- Insulates a ring-shaped circuit board from the aluminium floor it lies on, and holds it there.
- Board: 76 outside, 57.3 inside, 0.8 thick. The recess in the floor is 76.4 across.
- With the floor as z = 0, the lowest winding wires pass at z 1.75, above the board. A thermistor stuck under the windings reaches lower, to z 1.5.
- Plugs hang from the board through the floor, all centred at radius 32.3: three round ones of 4 mm at 158°, 176° and 194°, and one of 5.1 (radial) × 2.5 mm at 339°.
- Cut wire ends are soldered through the board at radius 36.6, all round, and may poke out below.
- Motor supply up to 40 V; windings warm to 100 °C.
- No moving load; 1,000 a year.

Wire ends pressing down from the board are the danger here, so thickness matters more than voltage. I use 0.5 mm PET sheet with adhesive. With the 0.8 mm board it reaches 1.3 mm, which leaves 0.45 mm below the lowest wires but only 0.2 mm below the thermistor. That 0.2 mm is all the room there is for a thicker sheet or adhesive.

The ring copies the board's 76 and 57.3 mm diameters. Four equal notches, 4.8 mm wide, let the plugs through, with 0.4 mm beside each round one. They run out to radius 35.1, just past the long plug, and leave an unbroken band under the solder joints at 36.6.

The notches are open to the bore. A closed hole round the long plug would leave a strip only about 1 mm wide, which would tear when the backing is peeled. Laser cutting on the backing paper needs no die for this quantity.

The part in FreeCAD (millimetres):

```python
"""Board liner."""

import FreeCAD as App
import Part
from FreeCAD import Vector

EDGE = 0.4
LINER_T, LINER_NOTCH_R, LINER_NOTCH_W = 0.5, 35.1, 4.8  # too thick for a wire's end to pierce
STATOR_BOARD_OD = 76
STATOR_BOARD_ID = 57.3
PHASE_ANGLES = {"U": 158, "V": 176, "W": 194}
NTC_PLUG_ANGLE = 339
PLUG_ANGLES = [*PHASE_ANGLES.values(), NTC_PLUG_ANGLE]

liner = Part.makeCylinder(STATOR_BOARD_OD / 2, LINER_T)
liner = liner.cut(Part.makeCylinder(STATOR_BOARD_ID / 2, LINER_T))

notch = Part.makeBox(LINER_NOTCH_R / 2, LINER_NOTCH_W, LINER_T, Vector(LINER_NOTCH_R / 2, -LINER_NOTCH_W / 2, 0))
notch = notch.makeFillet(EDGE, [e for e in notch.Edges if e.BoundBox.ZLength > LINER_T / 2])
for angle in PLUG_ANGLES:
    liner = liner.cut(notch.rotated(Vector(0, 0, 0), Vector(0, 0, 1), angle))

result = liner.removeSplitter()
Part.show(result)
```
